Three identical members tie the two sides of a lift cart's chassis together: two at the rear, one above the other, and one at the front, which also carries the lift's fixed pivots.

Datum: the chassis' middle plane.
- Inner faces of the side rails: 170 mm to each side. The rails are 30 mm square tube.
- Upper rear place: a removable angle is bolted on top by two M8 cap screws, 120 mm to each side, with their nuts above. The screws must not crush this part.
- Front place: two pairs of 12 mm lugs are welded on top. Each pair is centred 122.5 mm from the middle, with a 36 mm gap between its lugs. Its pin lies 21 mm above this part's top and 6 mm behind its centre line. A pair pushes with up to 1.9 kN forwards and 1.4 kN upwards. Here the part stands 3.5 mm higher than the rails, and a 3 mm front plate is welded to it and to the lugs.
- 150 a year, coated after welding.

The front place sets the strength. Each lug pair acts 47.5 mm from the tube's end, so it bends the tube by 90 N m forwards and 66 N m upwards. In 30 x 30 x 2 mm tube, with about 1,870 mm³ of section modulus, that adds up to some 84 MPa at the corner, at the pair's inner lug. The screw holes lie between the pair's lugs, and there the tube keeps about 1,830 mm³ against the forward bending and 1,190 mm³ against the upward. But only half the load has come in there, so the bending is 70 and 51 N m, which makes some 81 MPa. The pin's place above and behind the tube's axis also twists the tube by 77 N m between its end and the outer lug, which is 25 MPa of shear. Half of that reaches the inner lug and makes some 87 MPa in all. S235 carries it, even without the front plate's help. The tube is as high as the rails. At the front its top wall stands clear above them, so only its other three walls are welded to the rails.

The length is 340 mm with square saw cuts. Two 9 mm holes in the top wall take the angle's screws. Below them, 14 mm holes let the 13 mm screw heads into the tube, so each screw clamps the top wall alone and can't crush the section.

At the front these holes fall in the gaps between the lugs and disturb no weld. One drilled piece therefore serves all three places, and the jig holds a single part.

The model, in CadQuery:

```python
"""Cross tube, along x from one end, with z up; the chassis' middle plane lies at x = 170."""

import cadquery as cq

SIDES = (-1, 1)

FRAME = 30
FRAME_TUBE = (FRAME, FRAME, 2)
TUBE_CORNER = 1.5  # outside corner radius of a tube, in walls
CLEAR = {3: 3.4, 4: 4.5, 5: 5.5, 6: 6.6, 8: 9, 10: 11}  # clearance holes
ACCESS = {8: 14, 10: 17}
FRAME_HALF = 200
CROSS_LENGTH = 2 * (FRAME_HALF - FRAME)
ANGLE_BOLT_Y = 120

width, height, wall = FRAME_TUBE
bolts = [(CROSS_LENGTH / 2 + s * ANGLE_BOLT_Y, 0) for s in SIDES]

bore = (
    cq.Workplane("YZ")
    .rect(width - 2 * wall, height - 2 * wall)
    .extrude(CROSS_LENGTH)
    .edges("|X")
    .fillet((TUBE_CORNER - 1) * wall)
)

result = (
    cq.Workplane("YZ")
    .rect(width, height)
    .extrude(CROSS_LENGTH)
    .edges("|X")
    .fillet(TUBE_CORNER * wall)
    .cut(bore)
    .copyWorkplane(cq.Workplane("XY", origin=(0, 0, height / 2)))
    .pushPoints(bolts)
    .circle(CLEAR[8] / 2)
    .cutBlind(-wall)
    .copyWorkplane(cq.Workplane("XY", origin=(0, 0, -height / 2)))
    .pushPoints(bolts)
    .circle(ACCESS[8] / 2)
    .cutBlind(wall)
)
```
